Under the table of a tape packing machine, carrier tape runs round two loose rollers on steel pins that stick out 108 mm from a bar, and this part at the pins' free ends keeps the rollers on while they go on turning. The pins are 11.1 mm thick, stand 43 mm apart one above the other and are tapped M4, 9 mm deep, in their ends; the rollers are 15 mm outside, 11.3 mm in the bore and 107.4 mm long. The drive can pull the tape with 0.6 N m / 31.7 mm = 19 N, so a roller feels 38 N at most, operators thread new tape past the part by hand, and 100 are needed a year.

An M4 screw alone can't hold a roller, since its 7.6 mm head would slip through the 11.3 mm bore. One link across both pins does it for both. It is 13 mm wide: more than the bore, so the rollers stay on, and less than their 15 mm outside, so it doesn't stand out into the tape's way.

It is clamped against the pins' ends, which are 0.6 mm longer than the rollers, and so it doesn't pinch them. Two 4.5 mm holes, 43 mm apart, leave 0.5 mm for errors in the pins' spacing. The ends are full rounds without corners to catch tape or fingers.

With 38 N the strength hardly matters. Stainless 304 sheet of 3.04 mm stays flat under the screws and needs no coat that the rollers could rub off. At 100 a year it is cut by laser, outline and holes together, and deburred.

CAD program (build123d, mm):

```python
"""Guide link."""

from typing import NamedTuple
from build123d import *

class Room(NamedTuple):
    """The box that a piece takes in the machine: from and to along x, y and z. Its lowest corner is the piece's origin."""

    x: tuple
    y: tuple
    z: tuple

    @property
    def corner(self):
        return Vector(self.x[0], self.y[0], self.z[0])

    @property
    def size(self):
        return Vector(self.x[1], self.y[1], self.z[1]) - self.corner

    @property
    def middle(self):
        return self.corner + self.size / 2

    def but(self, **spans):
        return self._replace(**spans)


def span(middle, width):
    return middle - width / 2, middle + width / 2


SHEET = 1.9
STRIP = 3.04
CLEARANCE = {3: 3.4, 4: 4.5, 5: 5.5, 6: 6.6, 8: 9}
WIDTH = 850
DEPTH = 500
TABLE_W = 600
TABLE_Z = 800
RECESS_W = 545
RECESS_D = 170
BASE_PAN = Room((0, WIDTH), (0, DEPTH), (83, 115))
TABLE_TOP = Room((0, TABLE_W), (0, DEPTH), (760, TABLE_Z))
WALL_Z = (BASE_PAN.z[1], TABLE_TOP.z[0])
DECK = Room((4, TABLE_W - 4), (4, DEPTH - 4), (TABLE_Z - SHEET - 19.05, TABLE_Z - SHEET))
RECESS_WALL = Room((2 * SHEET, RECESS_W + SHEET), (RECESS_D + SHEET, RECESS_D + 2 * SHEET), (WALL_Z[0], DECK.z[0]))
GUIDE_BAR = Room(span(501, 19.05), (RECESS_WALL.y[0] - 19.05, RECESS_WALL.y[0]), (518, 775))
GUIDE_ROLLERS = [(GUIDE_BAR.middle.X, z) for z in (530, 573)]

apart = GUIDE_ROLLERS[1][1] - GUIDE_ROLLERS[0][1]
with BuildPart() as link:
    with BuildSketch():
        with Locations((0, apart / 2)):
            SlotCenterToCenter(apart, 13, rotation=90)
    extrude(amount=STRIP)
    with Locations((0, 0), (0, apart)):
        Hole(CLEARANCE[4] / 2)

result = link.part
```
